The operator steers a balance crane by a handle on its forearm. The push-button pendant hangs from the same handle.

The datum is the forearm's middle plane. The handle starts on a flat face 32 mm from it; at that spot the flat is 31 mm wide across the arm. The layout has the handle lean 25 degrees from the face's normal, toward the column. A sling turns below, about an upright axis in the middle plane, and sweeps a radius of 180 mm; the pendant, 50 mm deep and 0.4 kg, must hang outside it on a 2 mm wire that passes through the handle along the arm's direction. The pendant's cable needs an M5 clip at the handle's outer end.

Hand forces are about 50 N, but assume that someone leans on it with 500. Gloves, coolant mist. 120 a year.

A gloved hand wants something round and about 25 mm thick, so a length of 25 mm bar is both grip and bracket. Leaned on with 500 N at its end, it bends with 120 Nm, or 78 MPa in the solid section. S355 takes that and welds to the arm.

The length is 240 mm. The wire's 4 mm cross hole lies 22 mm from the end, which puts it 230 mm from the middle plane. The sling and half the pendant need 180 + 25 = 205, so there is some air between them. The hole runs along the arm, as the wire does. An M5 thread in the end face takes the cable clip.

One end is sawn at 25 degrees to give the lean. The cut is 27.6 mm long, so it still fits the 31 mm flat. Sawing, two holes and tumbling finish it, and it is painted with the arm.

The part in build123d (millimetres):

```python
"""Steering handle. The operator steers reach and slew by it, and it holds the pendant outside the sling's swivel.

The origin lies on the forearm's flat, 32 from the arm's middle plane; z runs outward along the handle's axis and x along the arm.
"""

import math
from build123d import *

DOWN = (0, 0, -1)
LEFT = (-1, 0, 0)
PITCH = {4: 0.7, 5: 0.8, 6: 1, 8: 1.25, 10: 1.5, 12: 1.75, 16: 2, 24: 3}
TAP_DRILL = {4: 3.3, 5: 4.2, 6: 5, 8: 6.8, 10: 8.5, 12: 10.2, 16: 14, 24: 21}
HANDLE_D = 25
HANDLE_L = 240
HANDLE_LEAN = 25


def facing(at, way, x_dir=None):
    return Plane(origin=at, x_dir=x_dir, z_dir=way).location


def drilled(at, along, d, depth, **more):
    return {"at": at, "along": along, "d": d, "depth": depth, **more}


def through(at, along, d, wall, **more):
    return drilled(at, along, d, wall + math.ceil(0.3 * d + 1), **more)


def tapped(at, along, size, depth, pitch=None):
    fine = {"pitch": pitch} if pitch else {}
    d = size - pitch if pitch else TAP_DRILL[size]
    return drilled(at, along, d, math.ceil(depth + 2 * (pitch or PITCH[size]) + 0.3 * d), tap=size, tap_depth=depth, **fine)


def cutters(holes):
    """What drill, tap, reamer and countersink take out."""
    solids = []
    for h in holes:
        r = h.get("ream", h["d"]) / 2
        mouth = [(r, 0)]
        if "tap" in h:
            mouth = [(h["tap"] / 2, 0), (h["tap"] / 2, h["tap_depth"]), (r, h["tap_depth"])]
        elif "countersink" in h:
            mouth = [(h["countersink"] / 2, 0), (r, h["countersink"] / 2 - r)]
        with BuildPart() as tool:
            with BuildSketch(Plane.XZ):
                Polygon((0, 0), *mouth, (r, h["depth"] - 0.6 * r), (0, h["depth"]), align=None)
            revolve(axis=Axis.Z)
        solids.append(facing(h["at"], h["along"]) * tool.part.solid())
    return solids


def disc(d, bore=0):
    with BuildSketch() as s:
        Circle(d / 2)
        if bore:
            Circle(bore / 2, mode=Mode.SUBTRACT)
    return s.sketch


CORD_IN = 22
HANDLE_HOLES = [through((HANDLE_D / 2, 0, HANDLE_L - CORD_IN), LEFT, 4, HANDLE_D), tapped((0, 0, HANDLE_L), DOWN, 5, 11)]

with BuildPart() as p:
    extrude(disc(HANDLE_D), HANDLE_L, both=True)
    split(bisect_by=Plane.XY.rotated((HANDLE_LEAN, 0, 0)))
    add(cutters(HANDLE_HOLES), mode=Mode.SUBTRACT)

result = p.part
```
